For floating wet concrete, a round pan is carried under a four-bladed rotor and slides on the slab. The blades lie flat in it and their tips reach 452 mm from the rotor's axis; eight steel clips on its upper face, 406 mm out, let the blades drive and hold it. A second rotor turns 990 mm away, and both can lean 4° either way about a pivot 175 mm above the slab, without their pans touching. When a rotor leans, up to 5.3 kN rests on one edge while it turns, with a friction of 0.3. The edge must ride over soft concrete rather than dig in. Pans are wear parts: plan for 300 a year with new machines.

Two limits set the diameter. Inside, the flat must hold blade tips at 452 mm; outside, two leaning pans must miss each other. With a flat of 910 mm and 960 mm overall, the tips stay about 3 mm clear of the bend, and the rims are still some 10 mm apart at full lean.

The rim rises at 35°, so it still slopes up at 31° when the rotor leans 4° onto it, and rides over soft concrete. The bend has a 10 mm inner radius and the rim ends about 18 mm above the slab.

At 300 a year a press tool of this size would not pay, so a round blank is spun over a mandrel. S235 spins well and takes welded clips; at 4 mm it leaves metal to wear. It is powder coated once the clips are on.

The model, in CadQuery:

```python
"""Float pan."""

import math
import cadquery as cq


def sin(angle):
    return math.sin(math.radians(angle))


def cos(angle):
    return math.cos(math.radians(angle))


def tan(angle):
    return math.tan(math.radians(angle))


PAN_D, PAN_FLAT_D, PAN_T, PAN_RIM, PAN_KNEE = 960, 916, 4, 35, 10  # the last two: the rim's angle and the radius into it


def pan_inside():
    """The inner face: its middle, the knee where the rim leaves the flat, and the rim's edge."""
    edge = PAN_D / 2 - PAN_T * sin(PAN_RIM)
    return [(0, PAN_T), (PAN_FLAT_D / 2, PAN_T), (edge, PAN_T + (edge - PAN_FLAT_D / 2) * tan(PAN_RIM))]


middle, knee, edge = pan_inside()

outer_knee = knee[0] + PAN_T * tan(PAN_RIM / 2)
# from each knee's corner to the ends of its arc
inner_run = PAN_KNEE * tan(PAN_RIM / 2)
outer_run = (PAN_KNEE + PAN_T) * tan(PAN_RIM / 2)

result = (
    cq.Workplane("XZ")
    .moveTo(0, 0)
    .lineTo(outer_knee - outer_run, 0)
    .tangentArcPoint((outer_knee + outer_run * cos(PAN_RIM), outer_run * sin(PAN_RIM)), relative=False)
    .lineTo(edge[0] + PAN_T * sin(PAN_RIM), edge[1] - PAN_T * cos(PAN_RIM))
    .lineTo(*edge)
    .lineTo(knee[0] + inner_run * cos(PAN_RIM), knee[1] + inner_run * sin(PAN_RIM))
    .tangentArcPoint((knee[0] - inner_run, knee[1]), relative=False)
    .lineTo(*middle)
    .close()
    .revolve(360, (0, 0, 0), (0, 1, 0))
)
```
